- Fixed to a robot's lower arm; it strikes a rubber buffer when the arm swings too far back.
- Datum: the machined face on the arm from which it stands out.
- Arm side: a 40 mm bore, 40 deep from that face, with an M12 thread 23 deep in its floor.
- Buffer: lies across the pin, from 2 to 62 mm out from the face. At least 40 mm of its width must be met.
- Load: the shoulder drive's peak of 12,000 N m, and 3,110 more from the weight that the balancer leaves. The buffer's top is level, and the pin lands on it 234 mm behind the shoulder's axis, so 64 kN square to the pin. A fast overrun can go higher.
- Must be replaceable from outside.
- Glass dust, indoors. 1,200 a year.

This is a short cantilever. It stands 45 mm out, so it meets 43 mm of the buffer, and the force acts about 23.5 mm from the face. The bending moment is 64 × 23.5 = 1,504 N m. At the socket's mouth the section is 39.95 mm with a 13.5 mm hole, and the stress is 1,504,000 / 6,178 = 243 MPa.

Mild steel yields at about 225 MPa and would bend, and an overrun can exceed the load. Tempered 42CrMo4, with 650 MPa, leaves a factor of about 2.7.

The other 40 mm fill the socket with 0.05 mm of play, so the socket takes the bending and the screw only keeps the pin in. An M12 × 80 screw runs down the middle. Its head sits in a counterbore 20 mm across and 25 deep, out of the buffer's way, and one key removes the pin. All of it is round, so it is turned from bar and blackened.

The model, in build123d:

```python
"""Stop pin."""

import math
from collections import namedtuple
from types import SimpleNamespace as Sizes
from build123d import *

Bolts = namedtuple("Bolts", "size length at")
Turned = namedtuple("Turned", "outside inside grooves reliefs", defaults=((), (), ()))
CLEAR = {3: 3.4, 4: 4.5, 5: 5.5, 6: 6.6, 8: 9, 10: 11, 12: 13.5, 16: 17.5, 20: 22}  # ISO 273
SINK = {5: 10, 6: 11, 8: 15, 10: 18, 12: 20, 16: 26, 20: 42}
LEAD_IN = 0.5
PILOT_PLAY = 0.05
STOP = Sizes(block=(80, 60, 40), at=(125, -42), seat=775, holes=((-5, 0), (22, 0)), buffer=(70, 60, 84), buffer_at=(50, -42), grip=18, shelf=742, pin=(43, 290),
             bracket=((22, 724, 10), (95, 660, 10), (95, 736, 10), (22, 736, 10)), bracket_y=(-70, -10))
STOP_PIN = Sizes(d=40, length=45, socket=40, sunk=25, boss=(56, 66, 62), rib=(14, 45), bolts=Bolts(12, 80, [STOP.pin]), face=-10, free=0, swing=0)


def sign(side):
    return 1 if side[0] == "+" else -1


def facing(side, level=0, at=(0, 0)):
    """The plane that looks toward a side such as "+Y", at that level on the axis and over the point "at"."""
    axis = "XYZ".index(side[1])
    origin = [*at[:axis], level, *at[axis:]]
    return Plane(tuple(origin), x_dir=(0, 1, 0) if axis == 0 else (1, 0, 0), z_dir=tuple(sign(side) * (k == axis) for k in range(3)))


def prism(face, axis, start, end, edge=0):
    """A face, drawn in the other two coordinates, extruded along an axis; both rims rounded by edge."""
    plane = facing({"X": "+X", "Y": "-Y", "Z": "+Z"}[axis], start)
    way = facing("+" + axis).z_dir
    with BuildPart(mode=Mode.PRIVATE) as part:
        extrude(plane * face, amount=end - start, dir=way)
        if edge:
            rims = part.faces().filter_by(Axis((0, 0, 0), way))
            fillet(rims.edges(), edge)
    return part.part


def disc(d, at=(0, 0)):
    with BuildSketch(mode=Mode.PRIVATE) as sketch:
        with Locations(at):
            Circle(d / 2)
    return sketch.sketch


def spun(points, blends=()):
    """A solid of revolution about z through points (radius, z); blends: (point's number, radius)."""
    with BuildPart(mode=Mode.PRIVATE) as part:
        with BuildSketch(Plane.XZ) as section:
            with BuildLine():
                Polyline(*points, close=True)
            make_face()
            for number, radius in blends:
                fillet(section.vertices().sort_by_distance((*points[number], 0))[0], radius)
        revolve(axis=Axis.Z)
    return part.part


def contour(steps, inside=False):
    """Points (radius, z) along turned steps, with a lead-in on each proud corner but those of screw holes and solid webs."""
    way, points = -1 if inside else 1, []
    for k, (d, start, end) in enumerate(steps):
        drops = [way * (d - steps[j][0]) / 2 if 0 <= j < len(steps) else math.inf for j in (k - 1, k + 1)]
        first, last = (LEAD_IN * (drop > 2 * LEAD_IN and not (inside and d in (0, *CLEAR.values()))) for drop in drops)
        points += [(d / 2 - way * first, start), (d / 2, start + first), (d / 2, end - last), (d / 2 - way * last, end)]
    return list(dict.fromkeys(points))


def turned(blank, outside=None):
    """A turned piece with its circlip grooves and reliefs."""
    outside = outside or contour(blank.outside)
    inside = contour(blank.inside, inside=True) or [(0, outside[0][1]), (0, outside[-1][1])]
    with BuildPart(mode=Mode.PRIVATE) as part:
        add(spun(outside + inside[::-1]))
        for clip, start in blank.grooves:
            add(collar(clip.groove, clip.shaft + 1, start, start + clip.slot), mode=Mode.SUBTRACT)
        for d, start, end in blank.reliefs:
            add(prism(disc(d), "Z", start, end), mode=Mode.SUBTRACT)
    return part.part


def collar(bore, outside, start, end):
    return spun([(bore / 2, start), (outside / 2, start), (outside / 2, end), (bore / 2, end)])


def pin_blank(pin):
    foot, seat = -STOP_PIN.socket - pin.free, STOP_PIN.length - STOP_PIN.sunk
    return Turned(((STOP_PIN.d - PILOT_PLAY, foot, STOP_PIN.length),), ((CLEAR[pin.bolts.size], foot, seat), (SINK[pin.bolts.size], seat, STOP_PIN.length)))


with BuildPart() as pin:
    add(turned(pin_blank(STOP_PIN)))

result = pin.part
```
